- Seals a long oil passage between a cooler's flat aluminium plate and a flat, machined cast face. The two are screwed metal to metal.
- Its groove, in the plate, is a round-ended loop: end centres 34.2 mm apart, 23.4 mm across its outer wall, 3.4 mm wide and 1.9 mm deep.
- The plate is turned groove-down during assembly, and the seal mustn't drop out.
- Engine oil inside, at 6 bar in service and 10 at proof; open air outside.
- -40 to 150 °C, for the life of the engine.
- Yearly need: 100,000.

Hot engine oil at 150 °C calls for FKM. Common grades stiffen below about -20 °C, so the cold end has to be tested. The groove isn't round, so the seal is compression moulded to the loop's own shape; a stretched O-ring would pull in along the straight sides.

The section is a plain 2.5 mm round. In a 1.9 mm groove it is squeezed by 0.6 mm, or 24%. Its 4.9 mm² fills 76% of the groove's 6.5 mm², which leaves room for the rubber to swell and expand.

The loop is 24 mm across its outside, 0.6 mm more than the groove's outer wall. That light grip holds it in place upside down. It also means the cord already lies against the wall that the oil pressure pushes it towards, so it doesn't shift when the pump starts.

CAD program (CadQuery, mm):

```python
"""Oil channel seal."""

import math
import cadquery as cq

PORT_X, PORT_Y, PORT_D = 50, 17.5, 14  # coolant in the upper row, oil in the lower
OIL_OUT = (PORT_X, -PORT_Y)
FEED = (16, -21)  # the passage's other end, away from the cooler's port
OIL = (PORT_D, 19, 15.5)  # across the cooler's port, the inside of its seal, and the passage in the cast face
OIL_CHANNEL = (FEED, OIL_OUT, OIL)
CORD = 2.5

passage = OIL_CHANNEL

# A round cord that runs round the oil passage
a, b, (_, inside, _) = passage
length = math.dist(a, b)
radius = (inside + CORD) / 2

path = (
    cq.Workplane("XY")
    .moveTo(0, radius)
    .lineTo(length, radius)
    .threePointArc((length + radius, 0), (length, -radius))
    .lineTo(0, -radius)
    .threePointArc((-radius, 0), (0, radius))
    .close()
)

seal = cq.Workplane("YZ").center(radius, 0).circle(CORD / 2).sweep(path)

result = seal
```
